Plain bearing for the inner end of a servo's output shaft.

- Shaft: steel, 1.97 mm diameter, at most 65 rpm, turning to and fro.
- Case: an aluminium web with a 6.00 mm seat, 1.5 mm deep from its upper face. Below it a 5 mm hole goes on through.
- A gear turns 0.05 mm above the web's upper face.
- A 4 mm magnet turns with the shaft, 0.1 mm below the floor of the seat.
- Radial load: 130 N when the joint stalls, for half a second at a time; about a third of that in steady work.
- Greased once, at assembly. It must not turn or creep in the seat.
- Twelve in each product, so 600 a year.

At stall the bush bears 130 N / (2 × 1.5 mm²) = 43 MPa, at low speed and with grease. Phosphor bronze takes that on a steel shaft, and a ring this small is turned from bar.

The length is the full 1.5 mm of the seat. Anything longer would rub on the gear above, and anything shorter would raise the pressure.

The outside is 6.04 mm, a 0.04 mm press fit that keeps the bush from turning or creeping. A 0.2 mm chamfer at its lower end leads it into the seat, where it stops on the ledge round the 5 mm hole. The bore is 2.00 mm, which gives 0.03 mm of play before pressing. The press fit closes the bore a little, so the play must not start smaller. The bore has no chamfers, to keep its whole length bearing.

CAD program (FreeCAD, mm):

```python
"""Tail bush."""

import FreeCAD as App
import Part
from FreeCAD import Vector

TAIL_BUSH = (2, 6, 1.5)
TAIL_PRESS = 0.04


def turn(profile):
    """Revolves a profile of (radius, z) about Z."""
    points = [Vector(r, 0, z) for r, z in profile]
    face = Part.Face(Part.makePolygon(points + points[:1]))
    return face.revolve(Vector(0, 0, 0), Vector(0, 0, 1), 360)


TAIL_BUSH_RADIUS = (TAIL_BUSH[1] + TAIL_PRESS) / 2
TAIL_BUSH_OUTSIDE = [(TAIL_BUSH_RADIUS - 0.2, 0), (TAIL_BUSH_RADIUS, 0.2), (TAIL_BUSH_RADIUS, TAIL_BUSH[2])]

bore = TAIL_BUSH[0] / 2
bush = turn([*TAIL_BUSH_OUTSIDE, (bore, TAIL_BUSH[2]), (bore, 0)])

result = bush
Part.show(result)
```
